Under each leg of a swimming robot, a cable from the dry box must join a panel socket, sealed for good against 2 m of fresh water. The same part is one of four feet for the robot, about 2.2 kg.

Datum: underside of the frame, robot's centre, leg's outward line.

- Two M4 bolts come down 103 mm out, 15 mm either side.
- The lines of cable and socket cross 112 mm out, 10 mm down.
- The Ø4.5 cable arrives level, from 155° anticlockwise of the outward line. At least 12 mm of its jacket must be bonded.
- The socket points 60° anticlockwise and 12° down, its flange 16 mm from the crossing. Flange Ø15, barrel behind it Ø10 × 7. With its plug it reaches 26 mm below the frame, and must never touch the ground.

Make 20 a year.

Resin is the surest seal for a joint that is never reopened, so the part is a cup that is filled from its open top. PA12 powder printing makes the two slanting entries without tooling.

The cup is 29 × 18 mm at the top with 1.6 mm walls, and 22 mm deep. Only two holes lead out of it, and the parts in them stop the resin. The socket's flange closes on a Ø15 boss. The cable is a push fit in a 2 mm lip, drilled to Ø4.5.

Behind the lip, collar and cup hold 14 mm of jacket in resin. The collar's bore widens from Ø6 to nearly Ø7 at the cup, so that air rises out while it is filled.

Below the cup the taper runs on solid to a 10 mm square tip, 35 mm under the frame. That is 9 mm lower than the plug, so the robot stands on the tip. A 4 mm flange takes the two bolts.

CAD program (build123d, mm):

```python
"""Splice pot. Hangs under each leg and holds the socket for its plug. The socket's flange and the leg cable, a push fit in its collar's lip, close the only two holes,
so it holds the resin when it is filled from the top. Its solid tip stands lower than the plug."""

from build123d import *

M4_CLEAR = 4.5
PRINT_PLAY = 0.2
BOLT_R, BOLT_Y = 103, 15
JACKET_BOND = 14  # so much of the leg cable's jacket lies in the resin
POT_X, POT_W, POT_CORNER, POT_WALL, POT_ROOM = (97, 126), 18, 6, 1.6, 22
POT_FLANGE_T, POT_FLANGE_W = 4, 13
POT_TIP, POT_TIP_D, POT_TIP_CORNER = (113, 8, -35), 10, 4  # the robot is set down on these four tips
JOINT, ENTRY_HEADING = (112, 0, -10), 155  # where the leg cable's line meets the socket's
JACKET_END = 6  # the leg cable is stripped from here on
COLLAR_ROOM, COLLAR_WALL, COLLAR_LIP = (8, 6), 1.2, 2  # the resin's bore round the jacket, at both ends; the lip that fits the cable
COLLAR_L = JACKET_END + JACKET_BOND + COLLAR_LIP
PLUG_HEADING, PLUG_FALL, SOCKET_ROOT, SOCKET_SEAT = 60, 12, 4, 16  # the plug leaves the pot aslant, on a boss that runs between these two
ROUND_D = 15
ROUND_BARREL = (10, 7)
CABLE_D = 4.5
LOW = (Align.CENTER, Align.CENTER, Align.MIN)
HIGH = (Align.CENTER, Align.CENTER, Align.MAX)
ENTRY_PLACE = Pos(JOINT) * Rot(0, 0, ENTRY_HEADING) * Rot(0, 90, 0)
PLUG_PLACE = Pos(JOINT) * Rot(0, 0, PLUG_HEADING) * Rot(0, 90 + PLUG_FALL, 0) * Pos(0, 0, SOCKET_SEAT)


def pot_form(wall, depth):
    """The splice pot's taper, or the room in it, down to that depth."""
    top, share = Vector(sum(POT_X) / 2, 0), depth / -POT_TIP[2]
    sizes = ((POT_X[1] - POT_X[0], POT_TIP_D), (POT_W, POT_TIP_D), (POT_CORNER, POT_TIP_CORNER))
    with BuildPart() as form:
        for down in (0, share):
            long, wide, corner = (start + (end - start) * down for start, end in sizes)
            with BuildSketch(Pos(top + (Vector(POT_TIP) - top) * down)):
                RectangleRounded(long - 2 * wall, wide - 2 * wall, corner - wall)
        loft()
    return form.part


def collar_form(wall, length):
    """The room for the resin round the leg cable's jacket, or with a wall its collar. It widens toward the pot, so that the air rises out."""
    with BuildPart() as form:
        with Locations(ENTRY_PLACE):
            Cone(COLLAR_ROOM[0] / 2 + wall, COLLAR_ROOM[1] / 2 + wall, length, align=LOW)
    return form.part


with BuildPart() as pot:
    add(pot_form(0, -POT_TIP[2]))
    with Locations(PLUG_PLACE):  # seat of the socket
        Cylinder(ROUND_D / 2, SOCKET_SEAT - SOCKET_ROOT, align=HIGH)
    add(collar_form(COLLAR_WALL, COLLAR_L))
    with BuildSketch():
        with Locations((BOLT_R, 0)):
            SlotCenterToCenter(2 * BOLT_Y, POT_FLANGE_W, rotation=90)
        with Locations(*[(BOLT_R, y) for y in (-BOLT_Y, BOLT_Y)]):
            Circle(M4_CLEAR / 2, mode=Mode.SUBTRACT)
    extrude(amount=-POT_FLANGE_T)
    add(pot_form(POT_WALL, POT_ROOM), mode=Mode.SUBTRACT)
    with Locations(PLUG_PLACE):
        Cylinder(ROUND_BARREL[0] / 2 + PRINT_PLAY, SOCKET_SEAT - SOCKET_ROOT + 1, align=HIGH, mode=Mode.SUBTRACT)
    add(collar_form(0, JACKET_END + JACKET_BOND), mode=Mode.SUBTRACT)
    with Locations(ENTRY_PLACE):
        Cylinder(CABLE_D / 2, COLLAR_L, align=LOW, mode=Mode.SUBTRACT)

result = pot.part
```
